Each track of a small crawler is driven by a gearmotor through a plastic sprocket. This part passes the torque from the shaft to the sprocket. Distances run outward along the shaft from the face of the motor's side plate.

- Shaft: 4 mm, with a flat 1.5 mm from its axis, ending at 7.5 mm. The flat runs along all of the shaft outside the plate.
- Sprocket: its end face lies at 5.8 mm and has a hexagon socket, 12.3 mm across flats and 9.5 mm deep. It must slide off along the shaft for service.
- Between 2.5 and 5.5 mm the track's guide horns pass, 6.97 mm from the axis.
- Screw heads lie flush in the plate's face, which must not be rubbed.
- Torque: 0.5 N m running, 0.7 N m at peak, both ways.
- Sawdust, no lubrication. 20 a year.

The socket asks for a hexagon and the shaft for a true bore, so I turn the part from 12 mm hexagon brass bar. It is 14 mm long and starts 1 mm off the plate. It reaches 9.2 mm into the socket, which leaves 0.3 mm at the bottom. Each of the six corners pushes square to a flat of the socket, along a line 3.19 mm from the axis. At 0.7 N m that is about 37 N a corner, which the plastic takes easily.

The hexagon's corners lie 6.93 mm from the axis and would almost touch the horns. The first 4.8 mm are therefore turned down to a round neck of 11.6 mm, which clears them by 1.2 mm.

One M3 set screw, 3 mm from the inner end, bears on the shaft's flat. The neck gives it 3.8 mm of thread, and a 4 mm screw stays below the surface. The 4 mm bore is reamed, and the outer end is chamfered by 1 mm to find the socket.

CAD program (build123d, mm):

```python
"""Drive hub. z runs outward from its inner end, which lies 1 mm off the plate's face."""

from build123d import *

ON_BASE = (Align.CENTER, Align.CENTER, Align.MIN)
LEAD_IN = 0.4
SHAFT_D = 4
HEX_AF = 12
HUB_L = 14
HUB_EDGE = 1
HUB_NECK_D, HUB_NECK_L = 11.6, 4.8  # the horns pass over the neck
HUB_SCREW_Z = 3


def turned(outline):
    """A half section of (radius, z) points, ready to revolve about z."""
    with BuildSketch(Plane.XZ) as half:
        Polygon(*outline, align=None)
    return half.sketch


def ring_outline(bore, outside, length, edge):
    return [(bore / 2, 0), (outside / 2 - edge, 0), (outside / 2, edge), (outside / 2, length - edge), (outside / 2 - edge, length), (bore / 2, length)]


with BuildPart() as hub:
    with BuildSketch():
        RegularPolygon(HEX_AF / 2, 6, major_radius=False)
    extrude(amount=HUB_L)
    neck, head = ring_outline(SHAFT_D, HUB_NECK_D, HUB_L, LEAD_IN), ring_outline(SHAFT_D, HEX_AF + 2 * HUB_EDGE, HUB_L, HUB_EDGE)
    revolve(turned(neck[:3] + [(HUB_NECK_D / 2, HUB_NECK_L), (HEX_AF / 2 + HUB_EDGE, HUB_NECK_L)] + head[3:]), Axis.Z, mode=Mode.INTERSECT)
    with Locations(Plane.XZ.offset(-HEX_AF / 2) * Location((0, HUB_SCREW_Z))):
        Cylinder(1.5, HEX_AF / 2, align=ON_BASE, mode=Mode.SUBTRACT)  # M3 for the set screw

result = hub.part
```
